- Closes the front of a ski robot's foot housing, keeps snow off the bearing there, and holds the sensor that reads the ski's edging angle.
- Datum: the housing's front face, z = 0, with z outward.
- Housing: 48 mm across, four M2.5 threads on a 42.5 mm circle, 45° off the horizontal.
- Bearing: 37 mm outside, flush with the datum. Its outer ring starts at 29 mm and should be kept from creeping out; the inner ring doesn't turn with the housing.
- On the axle's end: a magnetic ring, 20 mm across, from z = 3 to 8, with a cap and screw flush with it.
- Sensor: M6 x 1 body, 13.5 mm from its outer shoulder to its tip, pointing at the ring's middle from the side. Air gap 0.5 mm.
- Snow, spray and knocks from ice.
- Two needed a year.

The sensor's length fits the housing's diameter. With its shoulder on a 48 mm cover, its tip stands at 24 − 13.5 = 10.5 mm radius, 0.5 mm from the ring. So the cover keeps the full 48 mm, and the gap needs no setting.

Inside is a 30 mm room, 9.5 mm deep, which clears the ring and cap by 1.5 mm at the end. The remaining floor is 2.5 mm thick, and the whole cover 12 mm long. Its rim overlaps the bearing's outer ring and holds it in, without touching the inner one.

The M6 thread runs through the 9 mm side wall at z = 5.5, level with the ring's middle. The four 2.9 mm screw holes stand 45° away from it.

I turn it from 6061-T6 and drill the bolt circle afterwards. The joint has no gasket, so the bearing must bring its own seals.

CAD program (build123d, mm):

```python
"""Barrel cover."""

import math
from build123d import *

PITCH = {2.5: 0.45, 3: 0.5, 4: 0.7, 5: 0.8, 6: 1.0}
TAP_DRILL = {2.5: 2.05, 3: 2.5, 4: 3.3, 5: 4.2, 6: 5.0}
CLEARANCE = {2.5: 2.9, 3: 3.4, 4: 4.5, 5: 5.5, 6: 6.6}
LEAD = 0.5  # lead-in chamfer
ENCODER_W = 5
BARREL_D = 48
COVER_L = 12
COVER_PCD = 42.5
AXLE_CAP_T = 3
COVER_ROOM = 30
COVER_FLOOR = 2.5
DOWN = (Align.CENTER, Align.CENTER, Align.MAX)
X, Y, Z = Vector(1, 0, 0), Vector(0, 1, 0), Vector(0, 0, 1)


def spot(at, out=Z, along=None):
    """A place whose z points along out."""
    out = Vector(out).normalized()
    return Location(Plane(Vector(at), x_dir=along or (Y if abs(out.X) > 0.999 else X - out * out.X), z_dir=out))


def top(points, z):
    return [Pos(u, v, z) for u, v in points]


def polar(r, angle, centre=(0, 0)):
    return centre[0] + r * math.cos(math.radians(angle)), centre[1] + r * math.sin(math.radians(angle))


def ring(pcd, count, start=0, centre=(0, 0)):
    return [polar(pcd / 2, start + 360 * k / count, centre) for k in range(count)]


def drill(places, d, depth):
    with Locations(*places):
        Cylinder(d / 2, depth, align=DOWN, mode=Mode.SUBTRACT)


def clear(places, size, depth):
    drill(places, CLEARANCE[size], depth)


def tap(places, size, depth, through=False):
    """A thread at its major diameter; a blind one has three pitches of tap drill under it."""
    drill(places, size, depth)
    if not through:
        drill(places, TAP_DRILL[size], depth + 3 * PITCH[size])


def section(points):
    """Half the section of a round piece, as (radius, z); a third number chamfers that corner."""
    with BuildSketch(Plane.XZ) as shape:
        with BuildLine():
            Polyline(*[p[:2] for p in points], close=True)
        make_face()
        for r, z, size in (p for p in points if len(p) > 2):
            chamfer(shape.vertices().sort_by_distance((r, z, 0))[0], size)
    return shape.sketch


COVER_HOLES = ring(COVER_PCD, 4, 45)
FOOT_READER_Z = AXLE_CAP_T + ENCODER_W / 2
FOOT_READER_AT = spot((BARREL_D / 2, 0, FOOT_READER_Z), X)

with BuildPart() as part:
    revolve(section([(0, COVER_L - COVER_FLOOR), (COVER_ROOM / 2, COVER_L - COVER_FLOOR), (COVER_ROOM / 2, 0, LEAD), (BARREL_D / 2, 0, LEAD), (BARREL_D / 2, COVER_L, LEAD), (0, COVER_L)]), Axis.Z)
    clear(top(COVER_HOLES, COVER_L), 2.5, COVER_L)
    tap([FOOT_READER_AT], 6, (BARREL_D - COVER_ROOM) / 2 + 1, through=True)

result = part.part
```
